Wind the first 21 turns of a flyback transformer's primary. They carry 0.52 A rms at 60 kHz.

Datum: the coil's axis and the upper face of the bobbin's lower flange. The tube is 16.5 mm in diameter and the flanges leave 8.5 mm of width. Tape and another winding follow, so keep the build under 1.1 mm.

Both ends must leave downward through a 4 mm wide slot in the lower flange, centred on the +x axis and open from x 8.25 outward. They go to 0.8 mm pins at x 15.25: the start to y 3.81, the finish to y 8.89. The start's turns on its pin lie 4.4 to 6.1 mm below datum. The finish has only the lower half of that length, as another wire shares its pin. The circuit board lies 6.4 mm below datum. Coils needed: 300,000 a year.

With both leads in the same slot at the foot, the winding has to end where it starts, so it takes two layers: eleven turns up and ten back.

I use enamelled copper wire, 0.4 mm bare and 0.45 over the enamel. That is 0.126 mm² and 4.1 A/mm². Eleven turns and one pitch for the climb take 5.4 mm of the 8.5 available. Two layers build 0.99 mm with a tenth for bulk, inside the 1.1 mm limit. The wire is 1.15 m long in the coil and has about 0.16 Ω cold, so a direct current of that size would lose some 0.04 W in it. Hot, and with the 60 kHz field between the layers, expect two to three times that, about 0.1 W.

The start drops through the slot and turns out to its pin. The finish runs lower to the next pin, where it keeps to the lower half and leaves the upper half free.

The model, in CadQuery:

```python
"""Inner primary winding.

z = 0 is at the lower ends of the long pins, 10.2 below the upper face of the bobbin's lower flange.
The ring is the room between the flanges; the turns take 5.4 of its 8.5 width.
Lists of four run over the transformer's windings from the tube outward, this one first.
"""

import math

import cadquery as cq

HALF_HEIGHT = 10.3
CORE_Z = 4.3
WINDOW_HEIGHT = 11.5
BACK = HALF_HEIGHT - WINDOW_HEIGHT / 2
TUBE_D = 16.5
FLANGE, CHANNEL, CHANNEL_DRAFT = 1.2, 8.8, 0.15  # the bobbin's flange and winding channel, which narrows by the draft on each side toward the axis
FLANGE_Z = CORE_Z + BACK
ROW_SPACING, PITCH, MIDDLE_PITCH = 30.5, 5.08, 7.62
PIN_D = 0.8
ROW_X = ROW_SPACING / 2
INNER_Y, MIDDLE_Y, OUTER_Y = (MIDDLE_PITCH / 2 + k * PITCH for k in range(3))
PRIMARY_PINS = [(ROW_X, INNER_Y), (ROW_X, OUTER_Y)]
LOOP_Z, LOOP_END = 5.8, 4.1  # each lead's turns on its pin, clear of the board; only they are stripped and soldered
TIE_PIN = (ROW_X, MIDDLE_Y)  # joins the two primary sections, and ends with their turns, short of the board
INNER = 0
LAYERS = [2, 2, 2, 1]  # with one pitch for the climb, a layer is 5.4, 2, 8 and 5.4 wide
WIRE = [0.4, 0.3, 0.6, 0.4]  # bare copper
COVERED = [0.45, 0.34, 0.8, 0.45]  # over the enamel, or the secondary's triple insulation
BULK, TAPE = 1.1, 0.1  # a wound layer stands a tenth higher than its wire
BUILDS = [BULK * layers * d for layers, d in zip(LAYERS, COVERED)]
LAYER_R = [TUBE_D / 2 + sum(BUILDS[:k]) + k * TAPE for k in range(4)]
COIL_Z, COIL_WIDTH = FLANGE_Z + FLANGE + CHANNEL_DRAFT, CHANNEL - 2 * CHANNEL_DRAFT
COIL_TOP = COIL_Z + COIL_WIDTH
RUN_IN = 2.5
ROOT = 0.6
ROOT_Z, TIE_SPLIT = COIL_Z + ROOT, (LOOP_Z + LOOP_END) / 2
TIE_Y = -0.4
PRIMARY_START = [(9, 0.9, ROOT_Z), (9, 0.9, 7.9), (15, 0.9, 7.5)], [1.5, 1, 0.9], 85
INNER_TIE = [(8.9, TIE_Y, ROOT_Z), (8.9, TIE_Y, 5), (13.5, TIE_Y, 4.6)], [2, 1.5, 1.5], 20


def rounded(points, radii):
    """The edges of a polyline in space, with an arc at each inner corner."""
    edges = []
    start = points[0]
    for before, corner, after, radius in zip(points, points[1:], points[2:], radii):
        arriving = (corner - before).normalized()
        leaving = (after - corner).normalized()
        setback = radius * math.tan(arriving.getAngle(leaving) / 2)
        arc_start = corner - arriving * setback
        arc_end = corner + leaving * setback
        edges.append(cq.Edge.makeLine(start, arc_start))
        edges.append(cq.Edge.makeTangentArc(arc_start, arriving, arc_end))
        start = arc_end
    edges.append(cq.Edge.makeLine(start, points[-1]))
    return edges


def lead(way, pin, wire, top=LOOP_Z, end=LOOP_END):
    """The centre line of a lead: along its way, then down round its pin."""
    corners, bends, heading = way
    helix = cq.Wire.makeHelix(
        1.1 * wire,
        top - end - wire,
        (PIN_D + wire) / 2 - 0.01,
        dir=cq.Vector(0, 0, -1),
        lefthand=True,
    )
    place = cq.Location(cq.Vector(*pin, top - wire / 2), cq.Vector(0, 0, 1), heading + 90)
    loop = helix.Edges()[0].moved(place)
    loop_start = loop.startPoint()
    points = [cq.Vector(*corner) for corner in corners]
    points += [loop_start - loop.tangentAt(0) * RUN_IN, loop_start]
    return cq.Wire.assembleEdges(rounded(points, bends) + [loop])


def swept(way, path, d):
    """A round wire along its path, which sets out straight down."""
    plane = cq.Plane(origin=way[0][0], xDir=(1, 0, 0), normal=(0, 0, -1))
    return cq.Workplane(plane).circle(d / 2).sweep(cq.Workplane(obj=path), transition="transformed")


primary_start = lead(PRIMARY_START, PRIMARY_PINS[0], WIRE[INNER])
inner_tie = lead(INNER_TIE, TIE_PIN, WIRE[INNER], top=TIE_SPLIT)
r = LAYER_R[INNER]
build = BUILDS[INNER]
z = COIL_Z
top = COIL_TOP
wires = [
    swept(way, path, WIRE[INNER])
    for way, path in ((PRIMARY_START, primary_start), (INNER_TIE, inner_tie))
]

part = cq.Workplane("XY", origin=(0, 0, z)).circle(r + build).circle(r).extrude(top - z)
for wire in wires:
    part = part.union(wire)

result = part
```
